This part carries a thin stainless code disc on the tail of an encoder shaft, true and flat, at up to 4,000 rpm and 0 to 60 °C. From its underside, which rests on a 12 mm shim, the disc (37 across, 0.1 thick, bore 10.1) lies at 4.5 and a 1 mm clamping ring with a 10 H7 bore goes on top; the shaft's tail is ground to 6.016 to 6.025 and ends at 5.8. An LED holder stands 13.3 from the axis, a circuit board hangs at 6.5, and the part's inertia has to stay below 20 g cm². Yearly need: 50,000.

The disc runs a fraction of a millimetre from its mask, so squareness decides the making. Seat, neck and bore are turned in one chucking, and the back is then faced parallel to the seat. Brass C360 cuts cleanly and expands much as stainless foil does, so the disc stays flat when warm.

The seat is 26 across, which supports the foil far out and still passes the holder. Its inertia is ½ × 20 g × 1.3² = 17 g cm². The bore is 6 H7, a press fit on the tail.

A neck of 10.03 pilots the disc with 0.035 left each way for truing, and grips the clamping ring by 0.006 to 0.039. It rises 1.3: foil, ring, and a 0.2 chamfer that starts the ring. It ends 0.7 below the board.

The seat has a groove round the neck, 0.5 wide and 0.3 deep. In a plain corner, a tool with a 0.2 nose leaves a fillet, which lifts the foil's edge, 0.035 from the neck, by 0.2 − √(0.2² − 0.165²) = 0.09, and the disc no longer lies flat. In the groove, such a fillet ends 0.1 below the seat.

CAD program (build123d, mm):

```python
"""Disc hub."""

from build123d import *

HUB_D, HUB_BORE, HUB_L, NECK_D, NECK_L, HUB_EDGE = 26, 6, 4.5, 10.03, 1.3, 0.2
ROOT_W, ROOT_DEEP = 0.5, 0.3  # groove at the neck's root, so that no fillet lifts the disc
UP = (Align.CENTER, Align.CENTER, Align.MIN)


def circle_at(piece, r, z):
    return piece.edges().filter_by(GeomType.CIRCLE).sort_by_distance((r, 0, z))[0]


with BuildPart() as hub:
    Cylinder(HUB_D / 2, HUB_L, align=UP)
    chamfer(hub.edges().filter_by(GeomType.CIRCLE), HUB_EDGE)
    with Locations((0, 0, HUB_L - ROOT_DEEP)):  # the neck fills the middle of this recess and leaves the groove
        Cylinder(NECK_D / 2 + ROOT_W, ROOT_DEEP, align=UP, mode=Mode.SUBTRACT)
    Cylinder(NECK_D / 2, HUB_L + NECK_L, align=UP)
    chamfer(hub.edges().sort_by(Axis.Z)[-1], HUB_EDGE)
    Hole(HUB_BORE / 2)
    chamfer(circle_at(hub, HUB_BORE / 2, 0), HUB_EDGE)

result = hub.part
```
